A ball bearing on a rocking arm drives 96 pistons down by pressing on this post, which stands at the middle of an aluminium drive plate. The plate has a 6 mm hole, 7.1 mm deep, with a foam pad below that must not be touched; the bearing, 19 mm across and 6 mm wide, has its underside 22.7 mm above the plate at rest and rolls between 0.8 and 2.0 mm behind the hole's axis during each stroke. It pushes with up to 72 N, indoors and under a cover, in 300 instruments a year.

The post carries a rolling line contact that wanders off its axis, and that sets its width. The body is 8 mm with a 0.3 mm chamfer, so its flat top is 7.4 mm across. At 2 mm off centre the flat is still 2 x √(3.7² − 2²) = 6.2 mm wide and supports the whole 6 mm ring. A 7 mm post with the same chamfer would offer 5 mm there.

The contact pressure is about 0.418 x √(72 x 200,000 / (6 x 9.5)) = 210 MPa, which 303 stainless carries without hardening.

Below, a 6.03 mm spigot presses into the hole, led in by a short taper. It is 6.5 mm long and ends 0.6 mm short of the pad. The 8 mm shoulder rests on the plate, so the turned length of 22.7 mm alone sets the height. All of it is round, so it is turned from bar.

The part in CadQuery (millimetres):

```python
"""Push post."""

import cadquery as cq

STROKE, BLOW_OUT = 15.9, 2.5  # 200 microlitres, and 31 more
DRIVE_T = 10
DRIVE_Z = 59
ROCKER_Z = 92
HALF = (STROKE + BLOW_OUT) / 2
BEARING_D = 19


def turned(*corners):
    """A half section of (radius, z) corners, revolved."""
    return cq.Workplane("XZ").polyline(corners).close().revolve(360, (0, 0), (0, 1))


top = ROCKER_Z + HALF - BEARING_D / 2 - DRIVE_Z - DRIVE_T

result = turned((0, -6.5), (2.8, -6.5), (3.015, -5.8), (3.015, 0), (4, 0), (4, top - 0.3), (3.7, top), (0, top))
```
